- Joins a servo motor to a gearbox in an industrial arm and keeps gear oil out of the motor. Used upright at the base and lying at the shoulder.
- z = 0 on the motor's face, gearbox face at z = 80.
- Motor: 27 kg, 190 mm square, 180 mm spigot 4 mm long, four M12 on a 215 mm circle.
- Gearbox: 200 mm register 10 deep, four M10 threads on a 232 mm circle, 30° round from the motor's.
- Housing: 268 mm bore round the last 20 mm; the narrower of the two housings has a 262 mm bore round the rest.
- A 48 mm shaft turns through the middle at up to 3,000 rpm.
- On the upright one, oil must be filled from the motor's side with the motor in place.
- Peak motor torque 50 Nm. Two per arm, 1,200 a year.

It is a ring with everything on one axis, so turning from 6061-T6 gives the concentric seats in few set-ups. The body is 256 mm across, 3 mm clear of the narrower housing, and steps up to 267.7 mm where it is centred.

A 14 mm web holds a 48 × 65 × 8 shaft seal. In front of it the bore opens to 184 mm as part of the oil space. An O-ring in the 200 mm spigot closes the joint to the gearbox.

The M10 heads are sunk 16 mm under the motor's face, which leaves 64 mm of grip and 16 mm of thread for an 80 mm screw. The filler is an M14 plug at 104 mm radius. Its edge clears the motor's flat side by 2 mm, and its hole leans 10° inward until it breaks into the oil space.

The model, in build123d:

```python
"""Motor flange."""

import math
from collections import namedtuple
from build123d import *

SLIP = 0.04
WIDE_SLIP = 0.15  # for spigots over 100 mm
LEAD_IN = 0.5
PITCH = {3: 0.5, 4: 0.7, 5: 0.8, 6: 1, 8: 1.25, 10: 1.5, 12: 1.75, 14: 1.5, 16: 2, 30: 1.5, 32: 1.5}
TAP_DRILL = {3: 2.5, 4: 3.3, 5: 4.2, 6: 5, 8: 6.8, 10: 8.5, 12: 10.2, 14: 12.5, 16: 14, 32: 30.5}
CLEAR = {4: 4.5, 5: 5.5, 6: 6.6, 8: 9, 10: 11, 12: 13.5, 16: 17.5}
COUNTERBORE = {5: 9.5, 6: 11, 8: 15, 10: 18, 12: 20, 16: 26}
OIL_PLUG = 14
SEALS = {48: (65, 8), 40: (55, 8), 35: (55, 8), 16: (22, 3), 15: (21, 3)}  # DIN 3760, by their shafts: outside and width
Motor = namedtuple("Motor", "square corner length cap cap_length flange_t spigot spigot_t pcd screw shaft shaft_length key end_screw sockets socket_rise")
MAIN_MOTOR = Motor(190, 32, 262, 160, 45, 18, 180, 4, 215, 12, 32, 58, (10, 3), 8, ((-22, 63), (22, 63)), 17)
FLANGE_LENGTH, FLANGE_D, FLANGE_SEAT_D, FLANGE_PILOT_D, FLANGE_PILOT, FLANGE_PCD, FLANGE_GRIP = 80, 256, 268, 200, 10, 232, 64
FLANGE_SCREWS, FILLER_R, FILLER_LEAN = range(15, 360, 90), 104, 10  # the upright one is filled from above, beside its motor, to 10 mm over the gearbox's face
SEAL_D = 48
SEAL_Z = 21
O_GROOVE = (195.4, 4)
Z = Vector(0, 0, 1)


def polar(r, angle):
    return r * math.cos(math.radians(angle)), r * math.sin(math.radians(angle))


def figure(points, plane=Plane.XY, radius=0):
    """A polygon, with its corners rounded."""
    with BuildSketch() as sketch:
        Polygon(*points, align=None)
        if radius:
            fillet(sketch.vertices(), radius)
    face = sketch.face()
    return plane * (face if face.normal_at().Z > 0 else -face)


def rod(d, start, end, end_d=None):
    """A cylinder or cone between two points."""
    start, end = Vector(start), Vector(end)
    plane, length = Plane(start, z_dir=end - start), (end - start).length
    return Solid.make_cone(d / 2, end_d / 2, length, plane) if end_d else Solid.make_cylinder(d / 2, length, plane)


def steps(z, *lands):
    """A stepped contour (r, z) from z on: each land is (diameter, where it ends)."""
    points = []
    for d, end in lands:
        points += [(d / 2, z), (d / 2, end)]
        z = end
    return points


def contour(outside, inside=None, lead=LEAD_IN):
    """The half section of a turned piece, with a lead-in chamfer on every square outer corner."""
    points = [*outside, *(inside or [(0, outside[0][1]), (0, outside[-1][1])])[::-1]]
    points = [Vector(p) for p, q in zip(points, points[1:] + points[:1]) if math.dist(p, q) > 1e-6]
    section = []
    for before, p, after in zip(points[-1:] + points, points, points[1:] + points[:1]):
        a, b = p - before, after - p
        size = min(lead, a.length / 2.5, b.length / 2.5)
        if p.X and size > 0.25 and a.normalized().cross(b.normalized()).Z > 0.99:
            section += [p - a.normalized() * size, p + b.normalized() * size]
        else:
            section.append(p)
    return [(p.X, p.Y) for p in section]


def spun(section):
    """A half section revolved about z."""
    return Solid.revolve(figure(section, Plane.XZ), 360, Axis.Z)


def ring(bore, d, z0, z1):
    return spun([(bore / 2, z0), (d / 2, z0), (d / 2, z1), (bore / 2, z1)])


Drilling = namedtuple("Drilling", "kind at along d depth")


def holes(kind, places, along, d, depth):
    """kind: drill, ream, sink (flat floor), tap (blind) or tap through."""
    return [Drilling(kind, Vector(at), Vector(along), d, depth) for at in places]


def drill_depth(hole):
    return hole.depth + 3 * PITCH[hole.d] if hole.kind == "tap" else hole.depth


def drill(drillings):
    """Cuts the holes from the piece that is being built."""
    for kinds in (("sink",), ("drill", "ream", "tap", "tap through")):
        tools = []
        for hole in (h for h in drillings if h.kind in kinds):
            lands = [(hole.d, hole.depth), *([(TAP_DRILL[hole.d], drill_depth(hole))] if hole.kind == "tap" else [])]
            tools.append(Plane(hole.at, z_dir=hole.along).location * spun([(0, -1), *steps(-1, *lands), (0, lands[-1][1])]))
        if tools:
            add(tools, mode=Mode.SUBTRACT)


def circle(place, pcd, angles, z=0):
    """Points of a bolt circle in the frame place."""
    return [(place * Pos(*polar(pcd / 2, a), z)).position for a in angles]


CORNERS = range(45, 360, 90)


def spigot_d(d):
    return d - (SLIP if d <= 100 else WIDE_SLIP)


HOME = Location()


def motor_flange_contours():
    end, web = FLANGE_LENGTH + FLANGE_PILOT - 1, SEAL_Z + SEALS[SEAL_D][1]
    return (steps(0, (FLANGE_D, FLANGE_LENGTH - 20), (FLANGE_SEAT_D - 2 * WIDE_SLIP, FLANGE_LENGTH), (spigot_d(FLANGE_PILOT_D), end)),
            steps(0, (MAIN_MOTOR.spigot, 6), (170, SEAL_Z - 1), (SEALS[SEAL_D][0], web), (SEAL_D + 6, web + 5), (184, end)))


O_RING_Z = FLANGE_LENGTH + 2.5
FILLER = Drilling("tap through", Vector(FILLER_R, 0, 0), Z.rotate(Axis.Y, -FILLER_LEAN), OIL_PLUG, 14)
FILLER_WAY = FILLER._replace(kind="drill", d=TAP_DRILL[OIL_PLUG], depth=64)
MOTOR_FLANGE_HOLES = [*holes("tap", circle(HOME, MAIN_MOTOR.pcd, CORNERS), Z, MAIN_MOTOR.screw, 26), *holes("sink", circle(HOME, FLANGE_PCD, FLANGE_SCREWS), Z, COUNTERBORE[10], FLANGE_LENGTH - FLANGE_GRIP),
                      *holes("drill", circle(HOME, FLANGE_PCD, FLANGE_SCREWS), Z, CLEAR[10], FLANGE_LENGTH + 2), *(hole._replace(at=hole.at - hole.along) for hole in (FILLER_WAY, FILLER))]

with BuildPart() as part:
    add(spun(contour(*motor_flange_contours())))
    add(ring(O_GROOVE[0], FLANGE_PILOT_D + 1, O_RING_Z, O_RING_Z + O_GROOVE[1]), mode=Mode.SUBTRACT)
    drill(MOTOR_FLANGE_HOLES)
    end = FILLER_WAY.at + FILLER_WAY.along * FILLER_WAY.depth
    add(rod(FILLER_WAY.d, end - FILLER_WAY.along, end + FILLER_WAY.along * 2.7, 0.2), mode=Mode.SUBTRACT)  # the drill's point

result = part.part
```
